- Takes the drive of a robot's last axis from the motor's pinion to the reducer's input shaft.
- Datum: the shaft's shoulder, 33 mm across, against which the wheel stands.
- Shaft beyond the shoulder: 25.01 mm, with a key 8 x 7 x 20 that is sunk 4 mm.
- A spacer, 33 mm across, stands from 22 to 28 mm. A ball bearing follows it, and a spring washer behind that pushes the stack together with about 175 N.
- Pinion: 28 teeth, module 2.5, 20 degrees, 100 mm from the shaft, teeth from 0 to 24 mm. It gives up to 43 N m and turns at up to 4,500 rpm.
- Closed room with grease.
- 200 a year.

With 100 mm between the shafts, a 28-tooth pinion asks for 52 teeth. The wheel turns 1.86 times slower than the motor and carries 43 x 52 / 28 = 80 N m.

It is a flat disc, 22 mm wide and toothed over its whole width. Shoulder and spacer hold it by its faces, so it needs no hub and no screw of its own. The pinion is 2 mm wider on the spacer's side, which covers a wheel that stands up to 2 mm too far that way. At the shoulder the two are flush, so an error of 0.5 mm the other way takes 0.5 mm off the 22 mm of contact, or 2%.

The bore has 0.03 mm of play on the shaft, so the wheel slides on by hand and the key takes the torque. That is 80 / 0.0125 = 6,400 N on 12 mm of straight key and 3 mm of height, or 178 MPa at peak. The wheel is turned and hobbed from 16MnCr5 and case-hardened for the teeth. The bore is ground last, to take out the distortion.

The model, in CadQuery:

```python
"""Hand wheel. z = 0 is the reducer's output face; the shaft's shoulder, the brief's datum, is at z = 105, and the spacer lies beyond the wheel at z = 127."""

import math
import cadquery as cq

PLAY = 0.04  # added to the wheel's bore
KEY_WIDTH, KEY_HEIGHT, KEY_SUNK = 8, 7, 4  # DIN 6885 A
WHEEL_BORE = 25
GEAR_SPACER = (33, 6)
MODULE, BACKLASH = 2.5, 0.15
HAND_WHEEL = 52
GEAR_FACE = 24
HAND_OUT = 278
EDGE = 0.5


def polar(radius, angle):
    return radius * math.cos(math.radians(angle)), radius * math.sin(math.radians(angle))


HAND_WALL = 145


def tip_diameter(teeth):
    return MODULE * (teeth + 2)


def gear_teeth(teeth, plane):
    """Involute teeth of 20 degrees, the first on +x."""
    pitch, tip = MODULE * teeth / 2, tip_diameter(teeth) / 2 + 0.5
    base, root = pitch * math.cos(math.radians(20)), pitch - 1.3 * MODULE

    def involute(r):
        a = math.acos(min(base / r, 1))
        return math.tan(a) - a

    def half(r):
        return math.degrees((math.pi * MODULE / 2 - BACKLASH) / (2 * pitch) + involute(pitch) - involute(r))

    low = max(base, root + 0.3 * MODULE)
    middle = (low + tip) / 2
    foot = half(low) + math.degrees(0.25 * MODULE / root)
    profile = plane.moveTo(*polar(root, -foot))
    for k in range(teeth):
        at = k * 360 / teeth
        if k:
            profile = profile.lineTo(*polar(root, at - foot))
        profile = (
            profile.lineTo(*polar(low, at - half(low)))
            .threePointArc(polar(middle, at - half(middle)), polar(tip, at - half(tip)))
            .lineTo(*polar(tip, at + half(tip)))
            .threePointArc(polar(middle, at + half(middle)), polar(low, at + half(low)))
            .lineTo(*polar(root, at + foot))
        )
    return profile.close()


HAND_BEARING = HAND_OUT - HAND_WALL
HAND_END = HAND_BEARING - GEAR_SPACER[1]
HAND_FACE = HAND_END - (GEAR_FACE - 2)

width = HAND_END - HAND_FACE
bore = WHEEL_BORE + PLAY
keyway_top = bore / 2 + KEY_HEIGHT - KEY_SUNK + 0.3

blank = (
    cq.Workplane("XY", origin=(0, 0, HAND_FACE))
    .circle(tip_diameter(HAND_WHEEL) / 2)
    .circle(bore / 2)
    .extrude(width)
    .edges("%CIRCLE")
    .chamfer(EDGE)
)

below = cq.Workplane("XY", origin=(0, 0, HAND_FACE - 1))
teeth = gear_teeth(HAND_WHEEL, below).extrude(width + 2)

keyway = (
    cq.Workplane("XY", origin=(0, 0, HAND_FACE - 1))
    .center(keyway_top / 2, 0)
    .rect(keyway_top, KEY_WIDTH)
    .extrude(width + 2)
)

result = blank.intersect(teeth).cut(keyway)
```
